A safety laser scanner of 250 g has to stand level beside a robot's frame, because its beam sweeps a flat plane several metres out. The frame offers an upright steel wall that spans 140 to 200 mm above the floor. The scanner's axis is 56 mm out from the wall's face and its base 184 mm above the floor. That base is 60 mm square, turned by 45°, with four M4 threads 22 mm from the axis, in line with and square to the wall. Two plugs leave it downwards within a 25 mm circle. Each robot has two scanners, so 400 are needed a year.

Tilt matters more than strength here. A 3 mm aluminium shelf, 60 mm wide, tilts by 2.5 × 56² / (2 × 70 000 × 135) = 0.0004 rad under the scanner. The upright leg above its screws adds 2.5 × 56 × 22 / (70 000 × 135) = 0.0003 rad, so the scanner's weight drops the beam by less than 1 mm per metre.

A plain angle does the job, with shims under the scanner: laser cut 5052, one bend, uncoated. The shelf reaches 88 mm out, with 12 mm corner radii. It has a 30 mm hole for the plugs and four 4.5 mm holes for the scanner's screws.

The other leg goes 38 mm down the wall and ends 5 mm above its lower edge. Two 6.6 mm holes, 32 mm apart and 22 mm below the shelf's top, take M6 screws, with enough play to level the scanner along the wall before they are tightened. Square to the wall these holes level nothing, and a bend is true only to about 1°, which moves the beam by 17 mm per metre. So the scanner is set level with shim washers between base and shelf, on its own screws: for 1°, 0.4 mm at the high screw, 0.8 mm at the two middle ones and 1.2 mm at the low one. The high screw needs its washer too, because the base reaches up to 18 mm past it, where the shelf is up to 0.3 mm higher still. With the thickest washer, an M4 × 10 screw still bites 5.8 mm.

The washers also lift the scanner. On a shelf at 184 mm that rises by 1°, its base would stand 1.8 mm too high and leave 0.2 of the 2 mm under the robot's upper shell. So the shelf's top lies at 183 mm. The base then comes to between 182.8 and 184.8 mm, and to 184 mm on a true bend with 1 mm at each screw.

The part in FreeCAD (millimetres):

```python
"""Scanner bracket. x out from the wall's face, y up from the shelf's top (183 above the floor, which leaves 1 for shim washers under the scanner), z along the wall."""

import math

import FreeCAD as App
import Part
from FreeCAD import Vector

SIDES = (-1, 1)
CLEAR = {3: 3.4, 4: 4.5, 5: 5.5, 6: 6.6, 8: 9, 10: 11}
SCANNER_X = 300
SCANNER_SCREWS = [(22, 0), (0, 22), (-22, 0), (0, -22)]
PLATE_T = 8
WEB_X = 240
WEB_FACE = WEB_X + PLATE_T / 2
BRACKET_T, BRACKET_SCREW_DROP, BRACKET_SCREW_Y = 3, 22, 16  # the wall's threads are 161 above the floor
RIGHT = Vector(1, 0, 0)
BACK = Vector(0, 1, 0)


def angle_section(along, down, t):
    """An angle with its heel at the origin, legs along +x and -y, bent at a radius of t."""
    def bend(r):
        """The middle of the bend's arc of radius r."""
        m = 2 * t - r * math.sqrt(0.5)
        return Vector(m, -m, 0)

    inner = Part.Arc(Vector(t, -2 * t, 0), bend(t), Vector(2 * t, -t, 0)).toShape()
    outer = Part.Arc(Vector(2 * t, 0, 0), bend(2 * t), Vector(0, -2 * t, 0)).toShape()
    foot = Part.makePolygon([Vector(0, -2 * t, 0), Vector(0, -down, 0), Vector(t, -down, 0), Vector(t, -2 * t, 0)])
    shelf = Part.makePolygon([Vector(2 * t, -t, 0), Vector(along, -t, 0), Vector(along, 0, 0), Vector(2 * t, 0, 0)])
    return Part.Face(Part.Wire(foot.Edges + [inner] + shelf.Edges + [outer]))


def pierce(part, d, places, direction, depth):
    """Holes through a wall that begins at the places and is depth thick along the direction."""
    return part.cut([Part.makeCylinder(d / 2, depth + 2, p - direction, direction) for p in places])


reach, half = SCANNER_X - WEB_FACE, 30
top = Vector(reach, 0, 0)
section = angle_section(reach + 32, 38, BRACKET_T)
section.translate(Vector(0, 0, -half))
bracket = section.extrude(Vector(0, 0, 2 * half))
corners = [
    e for e in bracket.Edges
    if abs(e.CenterOfMass.x - (reach + 32)) < 0.01 and abs(abs(e.CenterOfMass.z) - half) < 0.01
]
bracket = bracket.makeFillet(12, corners)
bracket = pierce(bracket, 30, [top], -BACK, BRACKET_T)
bracket = pierce(bracket, CLEAR[4], [top + Vector(x, 0, -y) for x, y in SCANNER_SCREWS], -BACK, BRACKET_T)
bracket = pierce(bracket, CLEAR[6], [Vector(0, -BRACKET_SCREW_DROP, s * BRACKET_SCREW_Y) for s in SIDES], RIGHT, BRACKET_T)

result = bracket
Part.show(result)
```
